Electronics on an outdoor robot sit in a plastic hood, screwed down on a flat aluminium plate, 1 mm thick. Dust and water must stay out of the joint, and the hood must come off for service.

Datum: the hood's centre.

- The hood measures 126 × 78 mm outside, with 4 mm corners and a 1.5 mm wall.
- Inside that wall is a flat rim, recessed 2 mm from the hood's foot. It reaches inward to an opening of 102 × 54 mm.
- Six round screw bosses, 7 mm across, stand in the recess at x = -50, 0 and 50, y = ±34.5. Their ends touch the plate and fix the gap at 2 mm.
- The bosses are blind, so screws need no sealing.
- Temperature -10 to 45 °C.
- One for each robot, 25 a year.

The bosses set a 2 mm gap, so a soft closed-cell foam sheet 3 mm thick is squeezed by a third whatever the screws' torque. Open cells would let water through at that squeeze. Foam at that squeeze needs little force, which suits a thin plate and small screws.

The outline is 122.5 × 74.5 mm, a quarter of a millimetre clear of the wall all round, so it drops in without buckling. The window matches the hood's 102 × 54 mm opening, which uses the whole rim.

The bosses pass through 7.5 mm cut-outs. These break out through the outer edge, so every screw stands outside the sealing line. The narrowest unbroken band, inside a boss, is still 3.75 mm wide.

The sheet is laser cut, which needs no die for 25 pieces a year.

The model, in build123d:

```python
"""Box gasket. Drawn at its free thickness; the hood squeezes it by a third. The hood's centre lies at x = 0, y = 68, and the plate's face is z = 0."""

from build123d import *

PRINT_PLAY = 0.5
CORNER_R = 2
GASKET_T = 3
BOX_WALL = 1.5
BOX_R = 4
HOOD_AT = (0, 68)
HOOD_SIZE = (126, 78)
HOOD_RIM = 12
HOOD_SCREWS_X = (-50, 0, 50)
HOOD_SCREW_IN = 4.5
HOOD_BOSS_D = 7
HOOD_SCREWS = [(HOOD_AT[0] + x, HOOD_AT[1] + way * (HOOD_SIZE[1] / 2 - HOOD_SCREW_IN)) for x in HOOD_SCREWS_X for way in (-1, 1)]


def box_plan(at, size, inset, z=0):
    with BuildSketch(Plane.XY.offset(z)) as plan, Locations(at):
        RectangleRounded(*(side - 2 * inset for side in size), max(BOX_R - inset, CORNER_R))
    return plan.sketch


with BuildPart() as part:
    extrude(box_plan(HOOD_AT, HOOD_SIZE, BOX_WALL + PRINT_PLAY / 2), amount=GASKET_T)
    extrude(box_plan(HOOD_AT, HOOD_SIZE, HOOD_RIM), amount=GASKET_T, mode=Mode.SUBTRACT)
    with Locations(*HOOD_SCREWS):
        Hole((HOOD_BOSS_D + PRINT_PLAY) / 2)

result = part.part
```
